To rack a circuit breaker in and out, a forked hook at each side pushes or pulls on a pin that stands out from the breaker's steel side sheet. Design that pin; with one on each side, 4,000 are needed a year.

- The side sheet is 3 mm thick, and an insulating case lies directly behind it. Nothing may stand out at the back.
- Measured from the sheet's outer face, the fork lies between 12.5 and 18.5 mm. Its throat is 12 mm wide.
- A fixed wall stands 19.5 mm from the same face.
- The fork swings 62.5° while the breaker moves 46 mm, so its flanks slide round the pin.
- The six plug-in contacts have 144 sprung fingers that press with 40 N each. Once the breaker's conductors are in, they resist with 144 x 40 x 0.2 = 1,150 N. On the way in, the conductors' 20° lead-ins must also spread the fingers, which takes up to 144 x 40 x tan(20° + 11.3°) = 3,500 N. Each pin takes half: 1,750 N toward the rear, 575 N toward the front.
- The joint to the sheet must never work loose. Conditions are dry, with grease on the fork.

Welding is the surest joint to a thin sheet that has no room for a nut behind it, so the pin is turned from weldable S355 and plug-welded in. It is then zinc plated together with the sheet.

- The working end is 12 mm across, to fill the fork's throat, and 7 mm long. It spans the fork's full thickness, of which its 0.5 mm chamfer leaves 5.5 mm bearing, and ends 1 mm short of the wall.
- A 25 mm collar fills most of the gap to the fork and stops 1 mm before it.
- The force acts 15.5 mm from the sheet and tilts the pin with up to 1,750 x 15.5 = 27.1 N m. The collar's broad face and an 18 mm spigot spread that over the sheet.
- The highest bending stress is in the spigot: 27,100/(π x 18³/32) = 47 MPa. The 12 mm end, with a lever of only 4 mm, sees 41 MPa.
- The spigot is as long as the sheet is thick, so the back is flush once the weld round the spigot's end is ground level.
- That weld lies in a 1.5 mm chamfer on the spigot's end. With a 0.5 mm chamfer like the working end's, and without the collar's help, so thin a ring would see 27,100/(π x 9² x 0.5) = 213 MPa in shear, far above the 235/√3 = 136 MPa at which the S235 sheet yields. The 1.5 mm chamfer brings the weld down to 71 MPa, and leaves 1.5 mm of full spigot to centre the pin in the sheet.

CAD program (build123d, mm):

```python
"""Drive pin."""

from math import dist
from build123d import *

REAR = (0, 1, 0)
UP = (0, 0, 1)
LEAD = 0.5  # chamfer on the end of a shaft
HOOK_X = 192.5
DRIVE_PIN_D = 12
DRIVE_SPIGOT = 18
DRIVE_BEVEL = 1.5  # chamfer on the spigot's end, which the weld fills
CASE_X = 177


def outline(*points, r=0):
    """A polygon whose corners are rounded by r, or by a point's third number."""
    clockwise = sum((b[0] - a[0]) * (b[1] + a[1]) for a, b in zip(points, points[1:] + points[:1])) > 0
    with BuildSketch() as s:
        Polygon(*[p[:2] for p in (points[::-1] if clockwise else points)], align=None)
        for radius in {p[2] if len(p) > 2 else r for p in points} - {0}:
            corners = [p for p in points if (p[2] if len(p) > 2 else r) == radius]
            fillet([v for v in s.vertices() if any(dist((v.X, v.Y), p[:2]) < 1e-4 for p in corners)], radius)
    return s.sketch


def turned(axis, start, *steps, lead=(0, 0)):
    """Revolves steps of (diameter, end) that follow each other along the axis from start; lead chamfers the two ends."""
    profile = [(start, 0)]
    for d, end in steps:
        profile += [(profile[-1][0], d / 2), (end, d / 2)]
    if lead[0]:
        profile[1:2] = [(start, steps[0][0] / 2 - lead[0]), (start + lead[0], steps[0][0] / 2)]
    if lead[1]:
        profile[-1:] = [(end - lead[1], d / 2), (end, d / 2 - lead[1])]
    plane = Plane((0, 0, 0), x_dir=axis.direction, z_dir=REAR if axis == Axis.Z else UP)
    return revolve(plane * outline(*profile, (end, 0)), axis)


with BuildPart() as p:
    turned(Axis.Z, -3, (DRIVE_SPIGOT, 0), (25, HOOK_X - CASE_X - 4), (DRIVE_PIN_D, 18.5), lead=(DRIVE_BEVEL, LEAD))

result = p.part
```
